Design the base of a nest in which plastic keyboard housings, 362 x 102 mm, are screwed; 400 a year, half for left tables, half for right ones turned round.

Coordinates are from the housing's middle, x lengthwise, y outward. The plate lies on a flat support, 320 x 166 mm, centred, with M4 screws at x ±120, y -43 and 1, and 6 mm dowels at x ±145, y -21.

Twelve locating blocks take M4 screws from below in pairs 24 mm apart: along y ±58.2, pairs centred at x ±45 and ±135; along x ±188.2, at y ±33. Later housings are up to 420 mm long. Sensors look up at x ±171, y 0, with M3 screws at y ±9.

Add a parts tray outside, at least 250 x 40 mm. A cable bracket takes M3 at (93, 133.5) and (141.5, 117), mirrored for the other hand. Room: y -119 to 139. The bit presses with 39 N.

A plastic housing lies on this plate, so I want something that won't scratch it, stays flat and adds little to a moving table. That is phenolic laminate, 8 mm thick and milled. It weighs about half as much as aluminium.

The nest is 450 x 166 mm. It overhangs the support by 65 mm at each end, but 39 N hardly stresses it.

Everything under the housing is flush: the M4 heads are sunk by 4 mm. The side blocks' screws are countersunk below, because they lie over the support. The end blocks lie beyond it, so their screws may have raised heads, and their holes become slots. These let each end move out by 32 mm, enough for housings of 426 mm.

The tray is a pocket of 276 x 44 mm, 5 mm deep, with a 7 mm rim outside and at the ends that takes the bracket's threads. Both ends are threaded, so one plate serves either table.

The part in CadQuery (millimetres):

```python
"""Fixture plate. Its outer side, toward +y, is a rimmed tray; either end of the rim takes the cable bracket."""

import math
import cadquery as cq

CLEAR = {3: 3.4, 4: 4.5, 5: 5.5, 6: 6.6, 8: 9}
COUNTERBORE = {3: 6.5, 4: 8, 5: 9.5, 8: 14}
COUNTERSINK = 2.24  # head diameter of ISO 10642, in thread diameters


def grid(first, second):
    return [(a, b) for a in first for b in second]


def both(size, middle=0):
    return (middle - size, middle + size)


def row(count, pitch, middle=0):
    return [middle + (k - (count - 1) / 2) * pitch for k in range(count)]


def moved(points, a=0, b=0):
    return [(u + a, v + b) for u, v in points]


PLATE_T = 8
FIXTURE_OUT = 21
FIXTURE = (450, 166)
FIXTURE_SCREWS, FIXTURE_SINK, FIXTURE_DOWELS, FIXTURE_DOWEL = grid(both(120), both(22)), 4, grid(both(145), [0]), 6  # under the work
SIDE_TRAY_L, SIDE_TRAY_W, SIDE_TRAY_RIM, SIDE_TRAY_DEEP = 290, 54, 7, 5
KEYBOARD = (362, 102, 22)
LOCATOR_PITCH = 24
LOCATOR_SCREW_IN = 7
LOCATOR_SIDE_X, LOCATOR_END_Y, LOCATOR_PLAY = row(4, 90), both(33), 0.2
LOCATOR_SIDE_HOLES = grid([x for m in LOCATOR_SIDE_X for x in both(LOCATOR_PITCH / 2, m)], both(KEYBOARD[1] / 2 + LOCATOR_PLAY + LOCATOR_SCREW_IN))
LOCATOR_END_HOLES = grid(both(KEYBOARD[0] / 2 + LOCATOR_PLAY + LOCATOR_SCREW_IN), [y for m in LOCATOR_END_Y for y in both(LOCATOR_PITCH / 2, m)])
LOCATOR_SLOT = 32
PART_SENSOR_X, PART_SENSOR_PITCH = 171, 18
CHAIN_BRACKET_L, CHAIN_BRACKET_ARM = 58, 24


def symmetric(half):
    return [*half, *[(-a, b) for a, b in reversed(half)]]


SIDE_TRAY_END, SIDE_TRAY_EDGE = SIDE_TRAY_L / 2, FIXTURE[1] / 2 + SIDE_TRAY_W
CHAIN_BRACKET_SCREWS = [(SIDE_TRAY_END - CHAIN_BRACKET_L + 6, SIDE_TRAY_EDGE - SIDE_TRAY_RIM / 2), (SIDE_TRAY_END - SIDE_TRAY_RIM / 2, SIDE_TRAY_EDGE - CHAIN_BRACKET_ARM + 4)]

end, half = FIXTURE[0] / 2, FIXTURE[1] / 2
side = [(end, -half), (end, half), (SIDE_TRAY_END, half), (SIDE_TRAY_END, SIDE_TRAY_EDGE)]
plate = (
    cq.Workplane("XY")
    .polyline(symmetric(side))
    .close()
    .extrude(PLATE_T)
    .edges("|Z")
    .filter(lambda e: abs(e.Center().y - half) < 1 and abs(e.Center().x) < end - 1)
    .fillet(4.5)
    .edges("|Z and (<X or >X)")
    .fillet(2)
    .edges("|Z and >Y")
    .fillet(1)
)

pocket = (
    cq.Workplane("XY", origin=(0, half + SIDE_TRAY_W / 2 - 2, PLATE_T - SIDE_TRAY_DEEP))
    .rect(SIDE_TRAY_L - 2 * SIDE_TRAY_RIM, SIDE_TRAY_W - 2 * SIDE_TRAY_RIM + 4)
    .extrude(SIDE_TRAY_DEEP)
    .edges("|Z")
    .fillet(4.5)
)
plate = plate.cut(pocket)

plate = (
    plate.faces(">Z")
    .workplane(origin=(0, 0, 0))
    .pushPoints(symmetric(CHAIN_BRACKET_SCREWS))
    .hole(3)
    .pushPoints(moved(FIXTURE_SCREWS, 0, -FIXTURE_OUT))
    .cboreHole(CLEAR[4], COUNTERBORE[4], FIXTURE_SINK)
    .pushPoints(moved(FIXTURE_DOWELS, 0, -FIXTURE_OUT))
    .hole(FIXTURE_DOWEL + 0.05)
)
plate = (
    plate.faces("<Z")
    .workplane(origin=(0, 0, 0))
    .pushPoints(LOCATOR_SIDE_HOLES)
    .cskHole(CLEAR[4], COUNTERSINK * 4, 90)
)
plate = (
    plate.faces(">Z")
    .workplane(origin=(0, 0, 0))
    .pushPoints([(x + math.copysign(LOCATOR_SLOT / 2, x), y) for x, y in LOCATOR_END_HOLES])
    .slot2D(LOCATOR_SLOT + CLEAR[4], CLEAR[4])
    .cutThruAll()
    .pushPoints(grid(both(PART_SENSOR_X), [0]))
    .hole(6.5)
    .pushPoints(grid(both(PART_SENSOR_X), both(PART_SENSOR_PITCH / 2)))
    .hole(3)
)

result = plate
```
